A propeller motor needs its shaft. Heights are from the motor's mounting face.

Two ball bearings, 6 mm bore, have their inner rings (7.8 mm outside) at 2 to 6 mm and 9 to 13 mm. The shaft must slide in and out of them by hand for service. A rubber ring, 6 × 1 mm, lies on the upper bearing and should take out the play. From below, a 0.5 mm washer and an M3 × 5 screw hold the shaft in; the screw mustn't squeeze the bearing.

The bell's hub, bored 6 H7, sits from 17.3 to 20.5 mm and must not slip when the propeller nut is turned. On it stands a propeller with a 5.1 mm bore, for a 5 mm shaft, and a 7 mm hub, under an M5 lock nut 6.5 mm high.

Thrust is 23.5 N upward at 21,500 rpm, outdoors. 4,000 a year.

The journal wants a hard, true surface that doesn't rust, so I turn the shaft from 420 stainless, harden it and grind it. It is 33 mm long, with a small centre in its top end.

The journal is 5.99 mm, a hand fit. A 7.6 mm collar begins at 13.78 mm, which squeezes the rubber ring by 0.22 mm and draws the washer up against the lower bearing. The shaft ends level with that bearing's lower face at 2 mm, so the screw clamps the washer to steel and not to the balls. Its M3 thread is 5.5 mm deep.

Above the collar a 6.035 mm seat presses into the hub and holds it against the nut's drag. The seat stops 0.2 mm below the hub's top, so the nut clamps propeller and hub against the collar. The 5 mm end runs to 35 mm with an M5 thread, 1 mm beyond the nut.

The part in CadQuery (millimetres):

```python
"""Motor shaft. The nut clamps propeller and cap against the collar. M5 at the top, M3 in the lower end."""

import cadquery as cq

M3_CORE = 2.5
TUBE_H = 13
BEARING_BORE = 6
BEARING_RACE_D = 7.8
LOWER_BEARING_Z = 2
CAP_UNDER_Z = 17.3
CAP_TOP_Z = 20.5
SHAFT_TOP = 35
PROP_SHAFT_D = 5
SHAFT_PRESS = 0.035
SHAFT_TAP = 5.5
SHAFT_DRILL = 7.5
SHAFT_CENTRE_D, JOURNAL_PLAY = 2, 0.01  # the bell slides into its bearings by hand
JOURNAL_D = BEARING_BORE - JOURNAL_PLAY
SHAFT_END_Z = LOWER_BEARING_Z  # the washer seats on the shaft, so the screw doesn't load the balls
O_RING_CORD, O_RING_SQUEEZE = 1, 0.22  # an O-ring 6 x 1 under the shaft's collar preloads the bearings
COLLAR_Z = TUBE_H + O_RING_CORD - O_RING_SQUEEZE
LEAD_IN = 0.3


def tapped_hole(thread, drilled):
    """Half section of a blind M3 hole, from its mouth to the drill's point: (r, depth)."""
    return [(1.5, 0), (1.5, thread), (M3_CORE / 2, thread), (M3_CORE / 2, drilled), (0, drilled + 0.3 * M3_CORE)]


def shaft_outside():
    journal, seat, collar, stub, step = JOURNAL_D / 2, (BEARING_BORE + SHAFT_PRESS) / 2, BEARING_RACE_D / 2 - 0.1, PROP_SHAFT_D / 2, CAP_TOP_Z - 0.2
    return [(journal - LEAD_IN, SHAFT_END_Z), (journal, SHAFT_END_Z + LEAD_IN), (journal, COLLAR_Z), (collar, COLLAR_Z), (collar, CAP_UNDER_Z), (seat, CAP_UNDER_Z),
            (seat, step - LEAD_IN), (seat - LEAD_IN, step), (stub, step), (stub, SHAFT_TOP - 0.6), (stub - 0.6, SHAFT_TOP)]


shaft = (
    cq.Workplane("XZ")
    .polyline([*[(r, SHAFT_END_Z + z) for r, z in tapped_hole(SHAFT_TAP, SHAFT_DRILL)[::-1]], *shaft_outside(),
               (SHAFT_CENTRE_D / 2, SHAFT_TOP), (0, SHAFT_TOP - SHAFT_CENTRE_D / 2)])
    .close()
    .revolve(360, (0, 0, 0), (0, 1, 0))
)

result = shaft
```
